Lower hull of a 181 g folding quadcopter, 100,000 a year. Millimetres: x left, y tailward, z up. Ground is z = −0.14y; the tail stands on it.
- Frame: seam z 35 ahead of y −10, 28.8 from −4, 18.8 behind 20; screws (±14.8, −33.9), (±16.9, 42.9). Its screws to the top shell, (±7, 41), go in from below through the hull's floor.
- Rear arm hubs: Ø10 cones 6.8 high, Ø6 bore, at (±23.5, 31.5, 11.85), swinging 113°. 20 N acts 69.5 out. A 16-long spring leaf stands 6.25 inboard.
- Battery: 28.8 wide at z 25, 28.6 at its underside, z 14.3, front y −19.4, enters from the tail; behind y 28.2 a heel 15.6 wide reaches down to z 11.9; catch 6 wide, y 45.2.
- Plug: 11 × 6 × 2.8, z 21.3.
- Video board: 26 wide, y −18 to 20, back z 12, fitted from below.
- Floor camera: 8 square, y −30.4.
- Camera bracket: 36.4 wide, open over 24.8, y −37; screws (±15.3, z 26.8).
- Belly cover: hooks (±6, 24), screws (±11.3, −22.2).

Nearly every unit hangs on this piece, so it is one ABS injection moulding with 1.2 mm walls. Only the two bracket screw holes lie across the draw, and two slide pins form them.

The 20 N push puts 20 × 0.0695 = 1.4 N m into each hub seat. A pad thickens the floor there from 1.2 to 2.3 mm, and a cross wall backs the stop of the open arm.

The battery rides on two rails whose tops lie 0.1 mm below it, between guides with 0.34 mm a side. The guides end in a lead-in for blind insertion. A boxed bulkhead from side to side holds the plug and takes the push of mating. A slot in the floor receives the catch.

A 1 mm roof parts the battery from the video board's bay, which opens downward. Two pads under the roof bring the board's back to z 12. Two tapered feet, cored from above, support the tail.

The part in build123d (millimetres):

```python
"""Lower hull."""

import math
from build123d import *

WALL = 1.2
DRAFT = 1.0
RIB_DRAFT = 0.6
SHUT_OFF = 3  # lean of the edges along which the mould's halves meet
GAP = 0.1  # between mouldings that sit side by side
END_PLAY = 0.15
BOSS_D, PILOT_D, CLEAR_D, WELL_D = 3.8, 1.35, 2.0, 4.0  # for 1.7 thread-forming screws
PILOT_DEPTH = 4.8
SMALL_PILOT_D = 1.1
RAKE = 8
BELLY_Z = 10.5
SEAM_Z = 18.8
DECK_Z = 28.8
FLOOR_Z = 35
SIDE_X, HULL_FRONT_Y, TAIL_Y = 18.3, -37, 48
RAMP_Y = (-10, -4)  # from the frame's front floor down to its deck
SPONSON_Y = 20
SPONSON = [(29, 26, 1), (28.2, 37.4, 1.5), (16, TAIL_Y, 1.5)]
PILASTER, PILASTER_KNEE_Z = [(SIDE_X - 1, 13), (19.1, 17), (19.1, 21.4), (SIDE_X - 1, 21.4)], 21.5  # ahead of the sponson; it fades out above its knee
TAIL_SCREW = (7, 41)
HULL_SCREW = (14.8, -33.9)  # frame to hull
SPONSON_SCREW, SPONSON_BOSS_Z = (16.9, 42.9), 13.4  # hull to frame
FOOT_X, FOOT_Y, FOOT_ROOT, FOOT_TIP = 8.4, 32, (5, 11), (3.6, 6)
HATCH_X, HATCH_FRONT_Y, HATCH_REAR_Y = 13.5, -18.5, 24  # the video board's bay, open to the belly
BAY_ROOF_Z, BAY_ROOF_T, BAY_ROOF_END_Y = 13, 1, 21  # parts the bay from the battery
LANE_X, LANE_FRONT_Y, LANE_TOP_Z = 9, -25.4, 17.1  # the way of ribbons, leads and air into the bay
HATCH_SCREW = (11.3, -22.2)
HUB_R = 5
HUB_BORE_R = 3
STUB_H = 2
HUB_TAPER = RAKE + 1  # the hub leans by RAKE in the arm's mould, and must still leave it; the stub here matches its bore
FOLDED = 84  # from abeam
RIB_T = 0.9
HUB_PAD_T = 1.1
STOP_H = 3
LEAF_X = -6.25
LEAF_T = 0.8
LEAF_L = 16
LEAF_H = 6.6
LEAF_SPAN = 14.2
ARMS = {
    "front": dict(pivot=(23.3, -23.2, FLOOR_Z + WALL + END_PLAY), sweep=-29, length=74.5, base=31, neck=19, flank=HUB_R, cover=5.8, hollow=12, flare=13.2, screws=(27, 53),
                  beam=[(9.5, 7, 6.2), (12, 10.6, 8.4), (17, 11, 9.9), (63, 11, 8.9), (69, 11, 8.2)], ramp=[(-20, 0)]),
    "rear": dict(pivot=(23.5, 31.5, BELLY_Z + WALL + END_PLAY), sweep=29.5, length=69.5, base=21, neck=10, flank=4.7, cover=13, hollow=9.2, flare=16, screws=(26, 48),
                 beam=[(6.9, 7, 1.7), (7.5, 8.2, 2.7), (8.1, 9, 4), (8.6, 9.3, 5.6), (9.2, 9.4, 6.7), (12, 9.6, 7.1), (17, 10, 8.7), (58, 10, 9), (64, 10, 8.2)],
                 ramp=[(-20, -9), (1.9, -9), (11.3, 0.4), (15, 0.4), (17, 0)]),
}
LENS_RING_D = 7.2
LENS_D = 5
CAMERA_W = 8
CHEEK_X = 12.4
BRACKET_SCREW = (15.3, 26.8)
FLOW_Y = -30.4  # downward camera
PACK_X = 14.4
PACK_FRONT_Y = -19.4
PACK_Z = 14.3
PACK_WALL = 1.1
CELL_Z = PACK_Z + PACK_WALL  # the floor inside the battery's case
HEEL_Z = BELLY_Z + WALL + 0.2
LATCH_W, LATCH_Y, LATCH_BARB, LATCH_RAMP, LATCH_PLAY = 6, 45.2, 1.1, 18, 0.4
RAIL_X, RAIL_RIBS_Y, RAIL_LEAD_IN = 13.6, (-8, 4, 16), 8
GUIDE_X, GUIDE_END_Y, GUIDE_TOP_Z = PACK_X + 0.2, 40.6, 18
PLUG_W = 11
PLUG_H = 6
PLUG_T = 2.8
CHARGER_H = 11.8
PLUG_Z = CELL_Z + CHARGER_H / 2
VIDEO_Z, VIDEO_T, VIDEO_BOARD = BAY_ROOF_Z - 1, 0.8, [(13, -18, 1), (13, 20, 1)]  # it hangs by its back, its parts toward the belly cover
BODY = Rot(RAKE, 0, 0)
SIDES = (1, -1)
FAR = 150


def tan(angle):
    return math.tan(math.radians(angle))


def polar(r, angle):
    return r * math.cos(math.radians(angle)), r * math.sin(math.radians(angle))


def both(half):
    """A whole outline from its left half, given from nose to tail."""
    return [*half, *((-p[0], *p[1:]) for p in reversed(half) if p[0])]


def twin(x, *rest):
    return [(s * x, *rest) for s in SIDES]


def rect(x0, x1, y0, y1, r=0):
    return [(x0, y0, r), (x1, y0, r), (x1, y1, r), (x0, y1, r)]


def centred(x, y, w, h, r=0):
    return rect(x - w / 2, x + w / 2, y - h / 2, y + h / 2, r)


def outline(points, inset=0.0, least_r=0.25):
    """The face inside corners (x, y[, radius]), drawn in by inset."""
    if sum(a[0] * b[1] - b[0] * a[1] for a, b in zip(points, [*points[1:], points[0]])) < 0:
        points = points[::-1]
    spots, corners = [Vector(*p[:2]) for p in points], []
    for k, p in enumerate(spots):
        u, v = (p - spots[k - 1]).normalized(), (spots[(k + 1) % len(spots)] - p).normalized()
        turn = math.atan2(u.cross(v).Z, u.dot(v))
        inward = Vector(-(u + v).Y, (u + v).X).normalized()
        p += inward * (inset / math.cos(turn / 2))
        if len(points[k]) > 2 and points[k][2]:
            r = max(points[k][2] - inset * math.copysign(1, turn), least_r)
            leg = r * abs(math.tan(turn / 2))
            corners.append((p - u * leg, p + inward * math.copysign(r / math.cos(turn / 2) - r, turn), p + v * leg))
        else:
            corners.append((p,))
    edges = []
    for corner, following in zip(corners, [*corners[1:], corners[0]]):
        edges += [Edge.make_three_point_arc(*corner)] if len(corner) > 1 else []
        edges.append(Edge.make_line(corner[-1], following[0]))
    return Face(Wire(edges))


def drafted(points, start, end, draft=DRAFT, inset=0.0, plane=Plane.XY):
    """The outline at start, extruded to end; it narrows on the way by draft, or widens if that is negative."""
    foot, way = plane.offset(start), plane.z_dir * math.copysign(1, end - start)
    prism = Solid.extrude(foot * outline(points, inset, 0.25 + abs(end - start) * tan(max(draft, 0))), way * abs(end - start))
    walls = [face for face in prism.faces() if abs(face.normal_at().dot(way)) < 0.5]
    return prism.draft(walls, Plane(foot.origin, z_dir=way), draft) if draft else prism


def post(at, d, start, end, draft=RIB_DRAFT, plane=Plane.XY):
    """A round boss, or the pin for a hole: d across at start, narrowing toward end."""
    height = abs(end - start)
    foot = Plane(plane.from_local_coords((*at[:2], start)), x_dir=plane.x_dir, z_dir=plane.z_dir * math.copysign(1, end - start))
    return Solid.make_cone(d / 2, d / 2 - height * tan(draft), height, foot) if draft else Solid.make_cylinder(d / 2, height, foot)


def side_profile(line, to_z, plane=Plane.YZ):
    """All that lies between a line seen from the side and the level to_z."""
    return drafted([*line, (line[-1][0], to_z), (line[0][0], to_z)], -FAR, FAR, 0, plane=plane)


def pair(shape):
    return [shape, shape.mirror(Plane.YZ)]


FRONT_VIEW = Plane.XZ  # sketches in x and z; its normal points to the nose


def open_angle(end):
    """The arm's bearing about its fold axis, from abeam."""
    return math.degrees(math.atan(tan(ARMS[end]["sweep"]) * math.cos(math.radians(RAKE))))


def folded_angle(end):
    return -math.copysign(FOLDED, ARMS[end]["sweep"])


def arm_sweep(end, start):
    """The way of the arm's neck through the shell's wall; one of its flanks stops the open arm."""
    x, y, _ = ARMS[end]["pivot"]
    first, last = sorted((open_angle(end), folded_angle(end)))
    flank = lambda angle, side, reach: tuple(a + b + c for a, b, c in zip((x, y), polar(HUB_R, angle + side * 90), polar(reach, angle)))
    way = [flank(first, -1, 0), flank(first, -1, 24), flank((first + last) / 2, 0, 24), flank(last, 1, 24), flank(last, 1, 0)]
    return drafted(way, start, start + 14, -SHUT_OFF)


def hub_seat(end):
    """The stub that a hub turns on, and the two slotted posts for its detent leaf; one of them stops the folded arm."""
    with BuildPart() as seat:
        add(post((0, 0), 2 * (HUB_BORE_R - GAP), -END_PLAY, STUB_H, HUB_TAPER))
        for s in SIDES:
            near, far = LEAF_SPAN / 2, LEAF_L / 2 + WALL
            stop = lambda y: y / tan(FOLDED) - ARMS[end]["flank"] / math.sin(math.radians(FOLDED))
            add(drafted([(LEAF_X - 1.6, s * near), (stop(near), s * near), (stop(far), s * far), (LEAF_X - 1.6, s * far)], -END_PLAY, LEAF_H - 0.6, RIB_DRAFT))
    return Pos(ARMS[end]["pivot"]) * seat.part


def hub_seat_cores(end):
    x, y, z = ARMS[end]["pivot"]
    return [post((x, y), HUB_BORE_R, z - END_PLAY - WALL - HUB_PAD_T, z, HUB_TAPER),
            drafted(centred(x + LEAF_X + GAP, y, LEAF_T + 2 * GAP, LEAF_L + 2 * GAP), z - END_PLAY, z + LEAF_H + 3, -RIB_DRAFT)]


def rib(a, b, start, end, t=RIB_T):
    """A straight rib from a to b, t thick at its free edge, which lies at start."""
    dx, dy = polar(t / 2, math.degrees(math.atan2(b[1] - a[1], b[0] - a[0])) + 90)
    return drafted([(a[0] + dx, a[1] + dy), (a[0] - dx, a[1] - dy), (b[0] - dx, b[1] - dy), (b[0] + dx, b[1] + dy)], start, end, -RIB_DRAFT)


def frame_underside(lift=0.0):
    """The line on which the frame lies on the hull, seen from the side."""
    shift = lift * 0.42
    return [(-FAR, FLOOR_Z + lift), (RAMP_Y[0] + shift, FLOOR_Z + lift), (RAMP_Y[1] + shift, DECK_Z + lift), (FAR, DECK_Z + lift)]


def hull_rim():
    return [*frame_underside()[:-1], (SPONSON_Y - 1, DECK_Z), (SPONSON_Y, SEAM_Z), (FAR, SEAM_Z)]


def hull_plan():
    return both([(SIDE_X - 0.4, HULL_FRONT_Y + 0.4, 1.6), (SIDE_X - 0.4, SPONSON_Y + 0.6), *((x - 0.15, y - 0.1, r) for x, y, r in SPONSON)])


def hull_form(wall=0.0):
    return drafted(hull_plan(), BELLY_Z + wall, FLOOR_Z + 2, -DRAFT, wall)


def hull_openings():
    """The notch for the camera bracket, the battery's mouth, the ways of the rear arms and the tapers of the pilasters."""
    floor = BELLY_Z + WALL
    taper = drafted([(SIDE_X + 1.2, PILASTER_KNEE_Z), (40, PILASTER_KNEE_Z), (40, DECK_Z), (SIDE_X, DECK_Z)], 0, -SPONSON_Y, 0, plane=FRONT_VIEW)
    taper &= drafted(rect(0, 24, PILASTER[0][1], SPONSON_Y), PILASTER_KNEE_Z, DECK_Z, -SHUT_OFF)
    return [drafted(rect(-CHEEK_X - 0.15, CHEEK_X + 0.15, HULL_FRONT_Y - 20, HULL_FRONT_Y + 1.5), 17, FLOOR_Z + 2, -SHUT_OFF),
            drafted(rect(-PACK_X - 0.25, PACK_X + 0.25, TAIL_Y - 8, TAIL_Y + 30), floor, FLOOR_Z, -SHUT_OFF), *pair(arm_sweep("rear", floor)), *pair(taper)]


def foot(wall=0.0):
    ground = Plane(BODY.inverse()).offset(wall * 1.5)
    with BuildPart() as part:
        loft([Pos(FOOT_X, FOOT_Y, z) * outline(centred(0, 0, *size, size[0] * 0.4), wall) for z, size in ((BELLY_Z + wall, FOOT_ROOT), (-FOOT_Y * tan(RAKE) - 1, FOOT_TIP))], ruled=True)
        split(bisect_by=ground)
    return part.part


def bay_cores():
    """The video board's bay, and the lane that leads into it beneath the plug."""
    return [drafted(rect(-HATCH_X, HATCH_X, HATCH_FRONT_Y, HATCH_REAR_Y, 1), BELLY_Z, BAY_ROOF_Z),
            drafted(rect(-LANE_X, LANE_X, LANE_FRONT_Y, HATCH_FRONT_Y + 0.5), BELLY_Z, LANE_TOP_Z, SHUT_OFF)]


def barb():
    tip = BELLY_Z + WALL - LATCH_BARB
    return [(LATCH_Y - 0.4 - (HEEL_Z - tip) / tan(LATCH_RAMP), HEEL_Z), (LATCH_Y - 0.4, tip), (LATCH_Y, tip), (LATCH_Y, HEEL_Z)]


floor = BELLY_Z + WALL
plug_y = PACK_FRONT_Y - GAP - WALL
with BuildPart() as hull:
    add(hull_form())
    add(hull_form(WALL), mode=Mode.SUBTRACT)
    add(pair(drafted(PILASTER, BELLY_Z, DECK_Z, -DRAFT) - hull_form(WALL / 2)))
    add([side_profile(hull_rim(), 70), *hull_openings()], mode=Mode.SUBTRACT)
    add([*pair(foot()), *pair(hub_seat("rear"))])
    # a cross wall backs the open arm's stop, and a pad under the floor carries the hub
    x, y, _ = ARMS["rear"]["pivot"]
    wall_y = y + LEAF_L / 2 - 0.1
    backing = rib((x + LEAF_X + 1, wall_y), (SPONSON[0][0], wall_y), SEAM_Z - 1, floor, WALL) + drafted(rect(x - 1.5, x + 6, y + HUB_R, wall_y), floor, floor + STOP_H)
    add(pair((backing & hull_form(WALL / 2)) - arm_sweep("rear", floor)))
    pad = drafted([(x - 9, y - 7), (SPONSON[0][0] + 2, y - 7), (SPONSON[0][0] + 2, wall_y + 1), (x - 9, wall_y + 1)], BELLY_Z, BELLY_Z - HUB_PAD_T, 30)
    add(pair(pad & drafted([(px, py) for px, py, *_ in hull_plan()], BELLY_Z, BELLY_Z - HUB_PAD_T, 30, 0.25)))
    add([shape for core in (foot(WALL), *hub_seat_cores("rear")) for shape in pair(core)], mode=Mode.SUBTRACT)
    # corner columns take the screws of the frame and of the camera bracket
    add(pair(drafted(rect(CHEEK_X + 0.2, SIDE_X - 0.6, HULL_FRONT_Y + 0.6, HULL_FRONT_Y + 5.8), floor, FLOOR_Z, RIB_DRAFT)))
    add(pair(drafted(rect(SIDE_X - 1.2, SIDE_X - 0.5, HULL_FRONT_Y + 0.6, HULL_FRONT_Y + 5), floor, FLOOR_Z, 0)))
    for s in SIDES:
        at = (s * HULL_SCREW[0], HULL_SCREW[1])
        add([post(at, PILOT_D, FLOOR_Z, FLOOR_Z - PILOT_DEPTH), post((s * BRACKET_SCREW[0], HULL_SCREW[1]), 3, BELLY_Z, 24.5)], mode=Mode.SUBTRACT)
    add([post(at, SMALL_PILOT_D, 40, -HULL_FRONT_Y - PILOT_DEPTH, 0, FRONT_VIEW) for at in twin(*BRACKET_SCREW)], mode=Mode.SUBTRACT)
    for at in twin(*SPONSON_SCREW):
        add(post(at, WELL_D + 1.8, floor, SPONSON_BOSS_Z) - [*pair(hub_seat_cores("rear")[1])])
        add([post(at, WELL_D - 0.3, BELLY_Z, SPONSON_BOSS_Z - WALL), post(at, CLEAR_D, BELLY_Z, SPONSON_BOSS_Z, 0)], mode=Mode.SUBTRACT)
    add([post(at, WELL_D + 0.3, BELLY_Z, floor, 0) for at in twin(*TAIL_SCREW)], mode=Mode.SUBTRACT)
    # the battery slides on rails and between guides, over the roof of the video board's bay
    rail = drafted(rect(RAIL_X, RAIL_X + WALL, plug_y, TAIL_Y - 0.6), floor, PACK_Z - GAP, RIB_DRAFT)
    rail += drafted(rect(RAIL_X + GAP, GUIDE_X + WALL / 2 + GAP, GUIDE_END_Y - 4, GUIDE_END_Y + WALL / 2), floor, PACK_Z - GAP, RIB_DRAFT)  # one with the guide's lead-in
    add(pair(rail & side_profile([(-FAR, PACK_Z), (TAIL_Y - RAIL_LEAD_IN, PACK_Z), (TAIL_Y, floor)], 0)))
    guide = [(GUIDE_X, plug_y), (GUIDE_X + WALL, plug_y), (GUIDE_X + WALL, GUIDE_END_Y), (GUIDE_X + 0.6, GUIDE_END_Y), (GUIDE_X, GUIDE_END_Y - 3)]
    add(pair(drafted(guide, floor, GUIDE_TOP_Z, RIB_DRAFT)))
    for y in RAIL_RIBS_Y:
        add(pair(drafted(rect(GUIDE_X + 0.5, SIDE_X - 1, y - 0.65, y + 0.65), floor, 24, RIB_DRAFT)))
    add(drafted(rect(-GUIDE_X, GUIDE_X, plug_y, BAY_ROOF_END_Y), floor, BAY_ROOF_Z + BAY_ROOF_T))
    add(drafted(rect(-LATCH_W / 2 - 0.4, LATCH_W / 2 + 0.4, barb()[0][0] - 0.3, LATCH_Y + LATCH_PLAY), BELLY_Z, floor, 0), mode=Mode.SUBTRACT)
    # a box bulkhead from side to side holds the battery's plug
    top, seat, cored = PLUG_Z + PLUG_H / 2, PLUG_Z - PLUG_H / 2, (plug_y - PLUG_T - GAP, plug_y)
    add(drafted(rect(0.9 - SIDE_X, SIDE_X - 0.9, plug_y - PLUG_T - WALL - GAP, plug_y + WALL), floor, top, RIB_DRAFT))
    add(drafted(rect(-PLUG_W / 2, PLUG_W / 2, plug_y - PLUG_T, plug_y), seat, top, -RIB_DRAFT, -0.05), mode=Mode.SUBTRACT)
    add(drafted(rect(1.3 - PLUG_W / 2, PLUG_W / 2 - 1.3, plug_y - 1, plug_y + 2), seat, top, -RIB_DRAFT), mode=Mode.SUBTRACT)
    for inner, low in ((PLUG_W / 2 + 1.3, seat), (HATCH_SCREW[0] + BOSS_D / 2, floor)):
        add(pair(drafted(rect(inner, SIDE_X - 1.7, cored[0] + GAP, cored[1] - GAP), low, top, -RIB_DRAFT)), mode=Mode.SUBTRACT)
    add([post(at, PILOT_D, BELLY_Z, seat - WALL) for at in twin(*HATCH_SCREW)], mode=Mode.SUBTRACT)
    # socket of the downward camera
    add(drafted(rect(-CAMERA_W / 2 - 1.15, CAMERA_W / 2 + 1.15, FLOW_Y - CAMERA_W / 2 - 1.15, LANE_FRONT_Y + 0.4), floor, floor + 2.4))
    add(drafted(centred(0, FLOW_Y, CAMERA_W + 0.2, CAMERA_W + 0.2), floor, floor + 3, -DRAFT), mode=Mode.SUBTRACT)
    add(post((0, FLOW_Y), LENS_RING_D + 0.6, BELLY_Z, BELLY_Z - 1.1, 20))
    add(post((0, FLOW_Y), LENS_D + 0.2, BELLY_Z - 2, floor, 0), mode=Mode.SUBTRACT)
    # the video board is taped to two pads under the roof, against a fence
    add(bay_cores(), mode=Mode.SUBTRACT)
    add(pair(drafted(centred(8, 4, 5, 24, 1), BAY_ROOF_Z, VIDEO_Z)))
    add(drafted(rect(-3, 3, VIDEO_BOARD[1][1] + GAP, BAY_ROOF_END_Y - GAP), BAY_ROOF_Z, VIDEO_Z - VIDEO_T / 2))

result = hull.part
```
